- The largest and frontmost gear in a wall clock's moving display. It meshes with nothing, but should catch the eye and let the gears behind show through.
- Datum: a shoulder 16.7 mm across on the ABS hub that carries it. From this a 14.8 mm spigot rises 3 mm, with one flat 6.7 mm from its axis.
- A fixed 16 mm washer lies 3.4 mm above the shoulder. The hub's 0.4 mm of end float must be kept.
- Behind: a fixed pin head at 56 mm radius, 1.7 mm below the shoulder. A fixed stud that begins at 67 mm radius should stay visible.
- The hour hand passes 12.3 mm above the shoulder.
- 3.3 rpm, 1.5 mN m at most. Dry rooms; 20,000 a year.

Since it never meshes, the teeth can be coarse: 24 straight-sided ones, reaching 56 mm radius, well inside the stud. I mould it in ABS, the hub's own material, so solvent cement joins the two, and paint it with the joint masked.

The centre is 3 mm thick, level with the spigot's end, so it takes none of the 0.4 mm float under the washer. The hole is 15 mm across with a flat 6.8 mm from the axis, which leaves 0.1 mm for cement. The flat carries the torque and sets the angle.

Outside this boss the web thins to 2 mm. Six 25 mm holes on a 34 mm radius remove about a third of the disc and show the gears behind, with 9 mm left between holes. A raised ring near the edge reaches 4 mm, far below the hour hand. The back is flat and keeps 1.7 mm from the pin head.

The part in FreeCAD (millimetres):

```python
"""Front gear."""

import FreeCAD as App
import Part
from FreeCAD import Vector

WALL = 2
FACE_W = 3
RING_H = 1
FRONT = 24
HOLES = 6  # their diameter and the radius they stand on:
FRONT_HOLES = (25, 34)
FRONT_RING = (50, 47.5)
FRONT_TIP_R, FRONT_ROOT_R, FRONT_BASE, FRONT_TIP = 56, 51.5, 7, 4.5
CENTRE_HUB_D = 17
SPIGOT_D = 15
SPIGOT_FLAT = 6.8

ORIGIN = Vector(0, 0, 0)
Z_AXIS = Vector(0, 0, 1)


def spurred(root_r, tip_r, count, base, tip, height, first=0):
    """Disc with straight-sided ornamental teeth."""
    outline = Part.makePolygon([
        Vector(root_r - 0.5, -base / 2, 0),
        Vector(tip_r, -tip / 2, 0),
        Vector(tip_r, tip / 2, 0),
        Vector(root_r - 0.5, base / 2, 0),
        Vector(root_r - 0.5, -base / 2, 0),
    ])
    tooth = Part.Face(outline).extrude(Vector(0, 0, height))
    teeth = [tooth.rotated(ORIGIN, Z_AXIS, first + i * 360 / count) for i in range(count)]
    return Part.makeCylinder(root_r, height).multiFuse(teeth).removeSplitter()


def flatted(d, flat, height):
    """Round section with one flat, `flat` from its axis."""
    return Part.makeCylinder(d / 2, height).cut(
        Part.makeBox(d, d, height, Vector(flat, -d / 2, 0))
    )


def bead(outer_r, inner_r, level, height):
    """Raised ring with sloping sides."""
    base = Vector(0, 0, level)
    return Part.makeCone(outer_r, outer_r - 0.2, height, base).cut(
        Part.makeCone(inner_r, inner_r + 0.2, height, base)
    )


floor = Vector(0, 0, WALL)
recess = Part.makeCylinder(FRONT_RING[0] - 1, FACE_W, floor).cut(
    Part.makeCylinder(CENTRE_HUB_D / 2 + WALL, FACE_W, floor)
)
hole = Part.makeCylinder(FRONT_HOLES[0] / 2, FACE_W, Vector(FRONT_HOLES[1], 0, 0))
holes = [hole.rotated(ORIGIN, Z_AXIS, i * 360 / HOLES) for i in range(HOLES)]

result = (
    spurred(FRONT_ROOT_R, FRONT_TIP_R, FRONT, FRONT_BASE, FRONT_TIP, FACE_W, first=3)
    .cut(recess)
    .fuse(bead(*FRONT_RING, WALL, FACE_W + RING_H - WALL))
    .cut(holes)
    .cut(flatted(SPIGOT_D, SPIGOT_FLAT, FACE_W))
    .removeSplitter()
)
Part.show(result)
```
